- Job: carry the rotor of a shoulder motor in a humanoid robot and wind the two cords that turn the joint. One winds on as the other winds off.
- Datum: the inner face of the front bearing, z = 0, with z toward the cords.
- Front bearing: bore 10 mm, z 0 to 8. It is already in the housing when the rotor goes in from behind.
- Rear bearing: bore 8 mm, z −31.5 to −26.5. A 6 mm sensor magnet sits on the shaft's rear end.
- Rotor hub: aluminium, bore 11 mm, z −8 to 0.
- Cords: 1.3 mm, anchored on the shaft, running to an 88 mm drum from z 11 upward.
- The motor peaks at 7.3 N m. The joint needs 60 N m after 10 % loss, over 260° of travel.
- Sealed bearings, indoor use.
- 400 a year.

The joint's 60 N m decides the spool. At 8 mm the ratio is 89.3 / 9.3 = 9.6, which gives 63 N m. A spool as thick as the 10 mm bearing seat would give only 52.

Over 260° the spool makes 6.9 turns, or 9 mm of cord width. The two 2.2 mm anchor holes stand 10.5 mm apart, which leaves one turn to spare. An end flange of 9.8 mm keeps the cord on and still passes the front bearing.

The cord turns out of the shaft at the anchor holes under load, and a sharp hardened edge there would cut it and let the arm drop. So all four mouths are rounded to 0.5 mm, and polished after hardening. To give the rounding room, the bearing seat ends 0.1 mm beyond the bearing, and the end flange is only 0.6 mm thick.

The cord pulls with 7.3 N m / 4.65 mm = 1.57 kN. From the far end of the winding it bends the shaft at the lower hole with 16 N m, about 360 MPa in the drilled section. That calls for 42CrMo4, turned, hardened and then ground on both bearing seats.

A knurl 11.08 mm across bites into the softer hub and carries the torque without a key. Between knurl and rear seat the shaft is relieved to 9.8 mm.

The part in CadQuery (millimetres):

```python
"""Shoulder spool shaft."""

import cadquery as cq

LEAD_IN = 0.3
KNURL = 0.08  # what a hardened knurl bites into its hub


def turned(*corners):
    """A piece turned about z from the corners of its section: (diameter, z), or (diameter, z, chamfer)."""
    points = [cq.Vector(c[0] / 2, c[1]) for c in corners]
    outline = []
    for k, (corner, p) in enumerate(zip(corners, points)):
        outline += [p + (q - p).normalized() * corner[2] for q in (points[k - 1], points[(k + 1) % len(points)])] if len(corner) > 2 else [p]
    return cq.Workplane("XZ").polyline(outline).close().revolve(360, (0, 0), (0, 1))


BEARINGS = {"Joint bearing": (50, 66, 8), "Small joint bearing": (30, 42, 7), "Spool bearing": (10, 26, 8), "Wide spool bearing": (10, 26, 12),
            "Rotor bearing": (8, 16, 5), "Wrist bearing": (20, 32, 7), "Gimbal bearing": (4, 13, 5)}
PLATE = 9
MOTORS = {"Large": dict(stator=91, bore=74, magnets=67, stack=18), "Medium": dict(stator=71, bore=57, magnets=51, stack=18), "Small": dict(stator=50, bore=35, magnets=26, stack=14)}
MOTORS["Large"] |= {"shaft": "Large spool shaft", "bearing": "Wide spool bearing"}
MOTORS["Shoulder"] = {**MOTORS["Medium"], "stack": 22, "longer": 4, "cap": "Medium", "shaft": "Shoulder spool shaft"}
MOTORS["Spine"] = {**MOTORS["Medium"], "stack": 54, "longer": 42, "cap": "Medium", "shaft": "Long spool shaft", "bearing": "Wide spool bearing"}
STACK_END, MOTOR_BACK, CAP_THICK = -24, -29.5, 2
ROTOR_HUB = (11, 8)
SPOOL_D, SPOOL_Z, SPOOL_LIP = 8, (11.5, 22.5), 0.6
TENDON_HOLE = 2.2
SPOOL_HOLES = (9.7, 20.2)  # between them lie the turns for a joint's whole range, and one more
HOLE_ROUND = 0.5  # the cord turns out of the shaft over these mouths; polished after hardening


def stack_of(size):
    """Where the stack begins and ends, and where the housing ends."""
    more = MOTORS[size].get("longer", 0)
    return STACK_END - more, STACK_END - more + MOTORS[size]["stack"], MOTOR_BACK - more


def front_bearing(size):
    """Its name, and the height of its lower face."""
    name = MOTORS[size].get("bearing", "Spool bearing")
    return name, PLATE - 1 - BEARINGS[name][2]


def knurl_of(size):
    nose = front_bearing(size)[1]
    return nose - ROTOR_HUB[1], nose - 1


size = "Shoulder"

front, (rear, _, width), end = BEARINGS["Spool bearing"][0], BEARINGS["Rotor bearing"], stack_of(size)[2] + CAP_THICK
free, stiff, hub, (low, high) = front - 0.2, 15, ROTOR_HUB[0] + KNURL, knurl_of(size)
body = [(free, end + width + 1), (stiff, end + width + 1, 0.5), (stiff, low, 0.5)] if size == "Spine" else [(free, low - 1)]
blank = turned((0, end), (rear, end, LEAD_IN), (rear, end + width), (free, end + width), *body, (hub, low), (hub, high - 0.5), (front, high),
               (front, PLATE - 0.9), (SPOOL_D, SPOOL_Z[0]), (SPOOL_D, SPOOL_Z[1] - SPOOL_LIP), (free, SPOOL_Z[1] - SPOOL_LIP), (free, SPOOL_Z[1], 0.2), (0, SPOOL_Z[1]))
holes = cq.Workplane("XZ").pushPoints([(0, z) for z in SPOOL_HOLES]).circle(TENDON_HOLE / 2).extrude(front, both=True)

result = (
    blank.cut(holes)
    .edges("%BSPLINE")  # only the holes' mouths are neither circles nor lines
    .fillet(HOLE_ROUND)
)
```
